Each of the drone's four arms must click at both ends of its fold. This spring does it.

Datum is the hinge axis. The arm's ring has a radius of 5 mm and two notches of 2.1 mm radius, centred 6.4 mm from the axis. At rest each notch is 4 degrees out of line with the spring. The spring leans back on two seats, 5.6 mm from the axis, whose inner edges are 19 mm apart. Walls stand 21.4 mm apart beyond its ends. There is 5.1 mm of height for it. It is pushed in along the hinge axis.

With the arm at rest the spring should press toward the axis with at least 10 N. It must let the full ring pass without taking a set. It works outdoors. 200,000 a year.

A flat leaf across the two seats is the simplest spring for this gap. It is 21 mm long, 5 mm wide and 0.4 mm thick, blanked from hard 301 stainless strip, which needs no plating outdoors. A round nose is formed across its middle, 1.6 mm inside and 2.0 mm outside, so it runs into the 2.1 mm notches.

On a 19 mm span the leaf gives about 36 N/mm. At rest the misaligned notch holds the nose back by about 0.35 mm, which makes 13 N. When the full ring passes, the leaf bends 0.72 mm and carries 26 N. The stress is then 1.5 x 26 x 19 / (5 x 0.4²) = about 930 MPa. That is close to the yield of full-hard strip, so samples must be cycled to show that they take no set.

The ends are left free to rock on their seats, with 0.5 mm corners that help them in.

The model, in build123d:

```python
"""Detent spring. As it comes from the tool: a straight leaf with a round nose across its middle. Its ends rock freely on their seats; between the notches it is bent 0.72 mm, to 930 MPa.

The origin is the middle of the leaf's back, not the hinge axis: y runs along the leaf, x runs parallel to the hinge axis, and the nose points along +z to that axis, 5.6 mm away."""

import math
from build123d import *

LEAF_L = 21
LEAF_W = 5
LEAF_T = 0.4
LEAF_CORNER = 0.5
LEAF_SPAN = 19
NOSE_R = 1.6
NOSE_ANGLE = 35
NOSE_FLANK = 0.5
NOSE_H = (2 * NOSE_R + LEAF_T) * (1 - math.cos(math.radians(NOSE_ANGLE))) + NOSE_FLANK * math.sin(math.radians(NOSE_ANGLE))

middle = NOSE_R + LEAF_T / 2
with BuildPart() as leaf:
    with BuildSketch(Plane.YZ):
        with BuildLine():
            crown = JernArc((0, NOSE_H + LEAF_T / 2), (1, 0), middle, -NOSE_ANGLE)
            flank = PolarLine(crown @ 1, NOSE_FLANK, -NOSE_ANGLE)
            foot = JernArc(flank @ 1, flank % 1, middle, NOSE_ANGLE)
            Line(foot @ 1, (LEAF_L / 2, LEAF_T / 2))
            mirror(about=Plane.YZ)
        trace(line_width=LEAF_T)
    extrude(amount=LEAF_W / 2, both=True)
    fillet([e for e in leaf.edges().filter_by(Axis.Z) if abs(e.center().Y) > LEAF_SPAN / 2], LEAF_CORNER)

result = leaf.part
```
